A small competition robot has two parallel rails on each side, with a row of gears and two wheels between them. One pattern should serve all four places; four are needed a year.

Positions are along the rail from its middle, on the axle line:
- Five gear shafts at −107.95, −57.15, −6.35, 44.45 and 95.25 mm. Their bearing flats key into the sheet with 4.5 mm square nubs, 12.7 mm either side of the shaft.
- Wheel shafts near −185.5 and +197.4 mm, in the same bearings. Each needs at least 3 mm of adjustment to tighten its chain.
- Cross members bolt underneath with No. 8 screws at −165.1, −152.4, −12.7, 0, 203.2 and 215.9 mm.
- A rear wheel puts up to 35 N on a rail.
- The rail must stay between −224.9 and +232 mm.
- Other kit parts on a 12.7 mm grid are added later. Use is indoors.

The gear shafts, cross members and later additions all sit on a 12.7 mm grid, so I make the rail a perforated channel. It is 1.6 mm aluminium 5052, laser-cut and folded, which needs no tooling for four pieces.

The channel is 444.5 mm long, 35 holes, and stays inside the limits. It is 28.6 mm high and 14.3 mm deep. The web has two rows of 4.6 mm square holes with a staggered row between them on the axle line. That row takes the gear shafts and the bearings' nubs with 0.1 mm of play, so the holes set the gear centres. The flanges have one row for the cross members.

At each wheel, three holes of the middle row become slots 8.6 mm long, one for the shaft and two for the bearing's nubs. A 4.5 mm nub can travel about 4 mm in them and stays square to the rail. Pattern and section are symmetrical about the axle line, so one piece fits all four places.

CAD program (build123d, mm):

```python
"""Drive rail. The wheels' bearings slide in slots, to take up the chains."""

import math
from build123d import *

P = 12.7  # hole grid
HOLE = 4.6  # square frame hole
DIAMOND = 3.4  # small hole between four frame holes
T = 1.6  # sheet
BEND = 1.6  # inside radius
CORNER = 2.0
CLEAR = 4.4  # clearance and pivot hole for No. 8
TAKE_UP, TAKE_UP_SHIFT = 4.0, 1.0  # one shaft of each chain is set in slots: their travel, and their middle from the grid hole
RAIL_HOLES, RAIL_Y = 35, 24.5 * P
WHEEL_SLOT_YS = (10 * P - TAKE_UP_SHIFT, 40 * P + TAKE_UP_SHIFT)
WINDOW_D = 14.0
Y = Vector(0, 1, 0)
Z = Vector(0, 0, 1)


def row(count, middle=0.0):
    return [middle + (k - (count - 1) / 2) * P for k in range(count)]


def grid(xs, ys):
    return [(x, y) for x in xs for y in ys]


def vex_holes(holes, rows, middle=0.0):
    """The holes of one leg; a leg of two rows has a third, staggered row between them."""
    return grid(row(holes), row(rows, middle)) + (grid(row(holes - 1), [middle]) if rows == 2 else [])


def away_from(points, others, gap=7.0):
    return [p for p in points if all(math.dist(p, q) > gap for q in others)]


def box_outline(x0, y0, x1, y1):
    return [(x0, y0), (x1, y0), (x1, y1), (x0, y1)]


def leg(outline, squares=(), diamonds=(), rounds=(), folds=(), corner=CORNER, round_d=CLEAR, windows=(), window_d=WINDOW_D, slots=()):
    """A flat leg with its holes; a slot takes the place of a square hole. Its corners are rounded, but for those on the lines y = folds."""
    with BuildSketch() as shape:
        Polygon(*outline, align=None)
        if free := [v for v in shape.vertices() if all(abs(v.Y - y) > 1e-6 for y in folds)]:
            fillet(free, corner)
    punches = [(away_from(squares, slots, HOLE), Wire.make_rect(HOLE, HOLE)), (diamonds, Wire.make_rect(DIAMOND, DIAMOND).rotate(Axis.Z, 45)), (rounds, Wire.make_circle(round_d / 2)),
               (windows, Wire.make_circle(window_d / 2)), (slots, Wire.make_rect(HOLE + TAKE_UP, HOLE))]
    return Face(shape.face().outer_wire(), [punch.moved(Pos(*at)) for points, punch in punches for at in points])


def folded(length, web, flanges):
    """A web on z = 0 with flanges folded up along x. Each flange is the y of its inside, the way that its outside lies, and its leg."""
    with BuildPart() as part:
        with BuildSketch(Plane.YZ):
            for y, out, _ in flanges:
                with Locations((y - out * BEND, T + BEND)):
                    Circle(BEND + T)
                    Circle(BEND, mode=Mode.SUBTRACT)
            with Locations(*((y + out * (T - BEND) / 2, (T + BEND) / 2) for y, out, _ in flanges)):
                Rectangle(BEND + T, BEND + T, mode=Mode.INTERSECT)
        extrude(amount=length / 2, both=True)
        extrude(web, amount=T, dir=Z)
        for y, out, flange in flanges:
            extrude(Plane.XZ.offset(-y) * flange, amount=T, dir=Y * out)
    return part.part


def flange(length, depth, squares, rounds=(), outline=None, windows=()):
    return leg(outline or box_outline(-length / 2, T + BEND, length / 2, T + depth), away_from(away_from(squares, rounds), windows, 13), rounds=rounds, folds=[T + BEND], windows=windows)


holes = RAIL_HOLES
rows = 2
trim = 0.0
side = None
slots = [(x, 0) for y in WHEEL_SLOT_YS for x in row(3, y - RAIL_Y)]

length, y = holes * P - 2 * trim, rows * P / 2
web = leg(box_outline(-length / 2, BEND - y, length / 2, y - BEND), vex_holes(holes, rows), folds=[BEND - y, y - BEND], slots=slots)
side = side or flange(length, P, vex_holes(holes, 1, T + P / 2))

result = folded(length, web, [(-y, -1, side), (y, 1, side)])
```
